- Fixed base of a robot's lift. It holds three ball nuts and three guide bushes. Keep it light.
- Datum: lift axis at the underside; x forward, y left.
- Six posts below, at (±69, ±160), (172, 0) and (-72, 0): 15 mm spigots 2.5 mm high. M8 screws come up through them, entering by 15 mm.
- Nuts on R130 at 0, 120 and 240°: 36 mm pilots, four M6 on a 47 mm circle.
- Bushes on R130 at 60, 180 and 300°: 32 mm bodies, four M5 on a 43 mm circle.
- A 44 mm camera light looks down the axis; four M4 on R30.
- Switch bracket: two M4 at (-58, -64 ±9).
- Wheel motors, 60 mm square, lie along y from 55 mm outward at x = 0, and swing up and down.
- Wheel arms stop against the underside at (78, ±200) with 500 N.
- Worst nut load: 3.4 kN down at 0°.
- 400 a year.

All the fits must share one plane and one set of positions, so the base is a single plate: 6061, 15.88 mm thick, laser cut, with the seats then milled. The thickness takes the 15 mm of M8 screw, 12 mm of it in thread above the post seats.

The outline follows the loads. Two 46 mm bars run across the posts at x = ±69, an 88 mm spine joins them, and R31 lobes surround the outer nuts and bushes. Gaps 74 mm wide let the motors swing. Two toes reach y = ±210 to meet the wheel arms.

The 3.4 kN nut lies between the post at x = 172 and the front bar. The bar takes about 1.4 kN, half at each end. Where it leaves the spine that is 690 N x 116 mm = 80 N m, or 41 MPa on 46 x 15.88 mm, far below yield.

The post seats are 0.5 mm wide of the spigots, so six welded posts need not match exactly.

The part in CadQuery (millimetres):

```python
"""Lift base."""

import math
import cadquery as cq

PITCH = {3: 0.5, 4: 0.7, 5: 0.8, 6: 1, 8: 1.25, 10: 1.5}
LEAD_IN = 0.5
STOP_X = 78
LIFT_POSTS = [(x, y) for x in (-69, 69) for y in (-160, 160)] + [(172, 0), (-72, 0)]
POST_PILOT = (15, 2.5)
SCREW_R = 130
NUT_D = 36
NUT_BOLT_R = 23.5
SLEEVE_D = 32
SLEEVE_BOLT_R = 21.5
BASE_T, BASE_BAR, BASE_BOSS_R, BASE_HALF, BASE_TOE, MOTOR_ROOM = 15.88, (46, 92), 31, 44, (28, 210), 37
FLOOR_LAMP = (44, 14)
FLAG_Y = -64
FLAG_TRACK = 18
SWITCH_X = -90


def polar(r, angle):
    return r * math.cos(math.radians(angle)), r * math.sin(math.radians(angle))


def circle_of(r, count, start=0, about=(0, 0)):
    return [(about[0] + x, about[1] + y) for x, y in (polar(r, start + 360 * k / count) for k in range(count))]


def pair(dx, dy, about=(0, 0)):
    return [(about[0] + i * dx / 2, about[1] + i * dy / 2) for i in (-1, 1)]


def sides(point):
    return [(point[0], s * point[1]) for s in (-1, 1)]


SCREWS, GUIDES = circle_of(SCREW_R, 3), circle_of(SCREW_R, 3, 60)
NUT_BOLTS = [p for at in SCREWS for p in circle_of(NUT_BOLT_R, 4, 45, at)]
SLEEVE_BOLTS = [p for at in GUIDES for p in circle_of(SLEEVE_BOLT_R, 4, 45, at)]
FLOOR_CAMERA_BOLTS = circle_of(FLOOR_LAMP[0] / 2 + 8, 4)
SWITCH_BOLTS = pair(0, FLAG_TRACK, (SWITCH_X + 32, FLAG_Y))


def rounded_plate(width, height, r, x):
    return (
        cq.Workplane("XY")
        .box(width, height, BASE_T, centered=(True, True, False))
        .edges("|Z")
        .fillet(r)
        .translate((x, 0, 0))
    )


def inner_corner(edge):
    x, y = abs(edge.Center().x), abs(edge.Center().y)
    return BASE_HALF - 1 < y < 145 and min(abs(x - side) for side in BASE_BAR) < 0.01


bar, middle = BASE_BAR[1] - BASE_BAR[0], sum(BASE_BAR) / 2

bars = (
    cq.Workplane("XY")
    .pushPoints([(-middle, 0), (middle, 0)])
    .slot2D(2 * LIFT_POSTS[1][1] - 16 + bar, bar, 90)
    .extrude(BASE_T)
)
bosses = cq.Workplane("XY").pushPoints(SCREWS[1:] + GUIDES[::2]).circle(BASE_BOSS_R).extrude(BASE_T)
# the wheel motors swing here
motor_room = (
    cq.Workplane("XY")
    .pushPoints(sides((0, SCREWS[1][1])))
    .rect(2 * MOTOR_ROOM, 2 * BASE_BOSS_R)
    .extrude(BASE_T)
)
# the rockers' upper stops
toes = rounded_plate(BASE_TOE[0], 2 * BASE_TOE[1], 4, STOP_X)

part = (
    rounded_plate(2 * LIFT_POSTS[4][0] + 4, 2 * BASE_HALF, 16, 13)
    .union(bars)
    .union(bosses)
    .cut(motor_room)
    .edges("|Z")
    .filter(inner_corner)
    .fillet(7)
    .union(toes)
)

# fitting bores with their lead-ins, bolt holes and blind M4 threads
part = (
    part.faces(">Z")
    .workplane(origin=(0, 0, BASE_T))
    .pushPoints(SCREWS)
    .cskHole(NUT_D, NUT_D + 2 * LEAD_IN, 90)
    .pushPoints(GUIDES)
    .cskHole(SLEEVE_D, SLEEVE_D + 2 * LEAD_IN, 90)
    .pushPoints([(0, 0)])
    .hole(FLOOR_LAMP[0] + 1)
    .pushPoints(LIFT_POSTS)
    .hole(8)
    .pushPoints(NUT_BOLTS)
    .hole(6)
    .pushPoints(SLEEVE_BOLTS)
    .hole(5)
    .pushPoints(FLOOR_CAMERA_BOLTS + SWITCH_BOLTS)
    .hole(4, 10)
    # The tap drill goes three pitches further.
    .pushPoints(FLOOR_CAMERA_BOLTS + SWITCH_BOLTS)
    .hole(4 - PITCH[4], 10 + 3 * PITCH[4])
)

# post pilots, from below
pilot_r, pilot_depth = (POST_PILOT[0] + 0.5) / 2, POST_PILOT[1] + 0.5
pilot = (
    cq.Workplane("XZ")
    .polyline([
        (0, 0),
        (pilot_r + LEAD_IN, 0),
        (pilot_r, LEAD_IN),
        (pilot_r, pilot_depth),
        (0, pilot_depth),
    ])
    .close()
    .revolve(360, (0, 0), (0, 1))
    .val()
)
pilots = cq.Workplane("XY").pushPoints(LIFT_POSTS).eachpoint(lambda loc: pilot.moved(loc))

result = part.cut(pilots)
```
